- Job: drive wheel of a small indoor robot, carried only by a hobby servo's horn. Two a year.
- The axle is 30 mm above the floor.
- Tyre: a rubber band 5 mm wide and 1.2 mm thick as fitted, with a 44 mm bore before stretching.
- Horn: four arms, 40 mm across and 2.5 mm thick, tapering from 10 mm wide at the root to 4 mm at the tip. Its boss is 12 mm across. A 9 mm hub reaches 5.3 mm inward behind the arms. Two opposite holes at 10 mm radius take 2.5 × 8 mm screws with countersunk heads.
- The servo's boss, 13 mm across, ends 6 mm behind the arms.
- Torque: 0.40 N m at stall. Load: 10 N if the robot lands on one wheel.
- It should look light and open, and be white.

Two wheels with a horn-shaped recess suit filament printing in white PLA. Printed on the inner face, the recess opens upward and the spokes lie along the layers.

The tyre seat is 57.6 mm across; with the band it makes 60 mm. The band is stretched by 31% and grips. Sloping lips, 0.6 mm high, keep it in its groove.

The horn lies 2 mm deep in a cross-shaped pocket with 0.2 mm play. Two 2.1 mm pilot holes take the screws. Their countersunk heads leave no play, so they carry the torque first: 400 N mm / (2 × 10 mm) = 20 N each. If they work loose, the pocket's walls take over.

The wheel is 7.5 mm wide. Behind the pocket 5.5 mm remain, so the servo's boss clears by 0.5 mm and the screws find full depth.

Four windows leave spokes 12 mm wide, one under each horn arm.

The part in FreeCAD (millimetres):

```python
"""Wheel. The axle lies along Z, pointing outward; the inner face, toward the servo, is on Z = 0."""

import FreeCAD as App
import Part
from FreeCAD import Vector

PLAY = 0.2  # round whatever goes into a cut or printed opening
LEAD_IN = 0.4  # chamfer on printed pieces
WHEEL_DIAMETER, WHEEL_WIDTH = 60, 7.5
TYRE_THICKNESS, TYRE_WIDTH = 1.2, 5  # a band of 44 mm bore, stretched by 30%
WHEEL_LIP = 0.6
WHEEL_WINDOW_RADIUS, WHEEL_WINDOW_CORNER, SPOKE = 23, 4, 12
WHEEL_WINDOW_BLEND = 1.2
HORN_SPAN = 40
HORN_SUNK = 2
HORN_ARM_ROOT, HORN_ARM_TIP, HORN_BOSS, HORN_HUB = 10, 4, 12, 9
HORN_HOLES = (10, 13, 16)
WHEEL_SCREW_PILOT = 2.1
ORIGIN, Z_AXIS = Vector(0, 0, 0), Vector(0, 0, 1)


def horn(play=0):
    tip = HORN_SPAN / 2 - HORN_ARM_TIP / 2
    root_half, tip_half = HORN_ARM_ROOT / 2 + play, HORN_ARM_TIP / 2 + play
    flanks = Part.makePolygon([Vector(tip, tip_half, 0), Vector(0, root_half, 0),
                               Vector(0, -root_half, 0), Vector(tip, -tip_half, 0)])
    end = Part.Arc(Vector(tip, -tip_half, 0), Vector(tip + tip_half, 0, 0), Vector(tip, tip_half, 0)).toShape()
    arm = Part.Face(Part.Wire(flanks.Edges + [end])).extrude(Vector(0, 0, HORN_SUNK))
    boss = Part.makeCylinder(HORN_BOSS / 2 + play, HORN_SUNK)
    return boss.multiFuse([arm.rotated(ORIGIN, Z_AXIS, angle) for angle in (0, 90, 180, 270)]).removeSplitter()


def top_wires(shape):
    return max(shape.Faces, key=lambda face: face.CenterOfMass.z).Wires


def off_axis(wire):
    center = wire.BoundBox.Center
    return Vector(center.x, center.y, 0).Length


seat = WHEEL_DIAMETER / 2 - TYRE_THICKNESS
rim, side = seat + WHEEL_LIP, (WHEEL_WIDTH - TYRE_WIDTH) / 2
bore = HORN_HUB / 2 + PLAY

window = Part.makeCylinder(WHEEL_WINDOW_RADIUS, WHEEL_WIDTH).common(
    Part.makeBox(WHEEL_DIAMETER, WHEEL_DIAMETER, WHEEL_WIDTH, Vector(SPOKE / 2, SPOKE / 2, 0)))
window = window.makeFillet(WHEEL_WINDOW_CORNER, [e for e in window.Edges if e.BoundBox.ZLength > WHEEL_WIDTH / 2])

profile = [(bore + LEAD_IN, 0), (rim - LEAD_IN, 0), (rim, LEAD_IN), (rim, side - WHEEL_LIP), (seat, side),
           (seat, WHEEL_WIDTH - side), (rim, WHEEL_WIDTH - side + WHEEL_LIP), (rim, WHEEL_WIDTH - LEAD_IN), (rim - LEAD_IN, WHEEL_WIDTH),
           (bore, WHEEL_WIDTH), (bore, LEAD_IN)]
points = [Vector(x, 0, z) for x, z in profile]
wheel = Part.Face(Part.makePolygon(points + points[:1])).revolve(ORIGIN, Z_AXIS, 360)
wheel = wheel.cut([window.rotated(ORIGIN, Z_AXIS, angle) for angle in (0, 90, 180, 270)])
window_rims = [wire for wire in top_wires(wheel) if off_axis(wire) > SPOKE / 2]
wheel = wheel.makeFillet(WHEEL_WINDOW_BLEND, [edge for wire in window_rims for edge in wire.Edges])

floor = WHEEL_WIDTH - HORN_SUNK
wheel = wheel.cut(horn(PLAY).translated(Vector(0, 0, floor)))
# of the two rims centred on the axle, the pocket's is the smaller
pocket_rim = min([wire for wire in top_wires(wheel) if off_axis(wire) < SPOKE / 2], key=lambda wire: wire.BoundBox.XLength)
wheel = wheel.makeChamfer(LEAD_IN, pocket_rim.Edges)

wheel = wheel.cut(Part.makeCone(bore, bore + LEAD_IN, LEAD_IN, Vector(0, 0, floor - LEAD_IN)))
for x in (HORN_HOLES[0], -HORN_HOLES[0]):
    wheel = wheel.cut(Part.makeCylinder(WHEEL_SCREW_PILOT / 2, WHEEL_WIDTH, Vector(x, 0, 0)))
    wheel = wheel.cut(Part.makeCone(WHEEL_SCREW_PILOT / 2, WHEEL_SCREW_PILOT / 2 + LEAD_IN, LEAD_IN, Vector(x, 0, floor - LEAD_IN)))

result = wheel
Part.show(result)
```
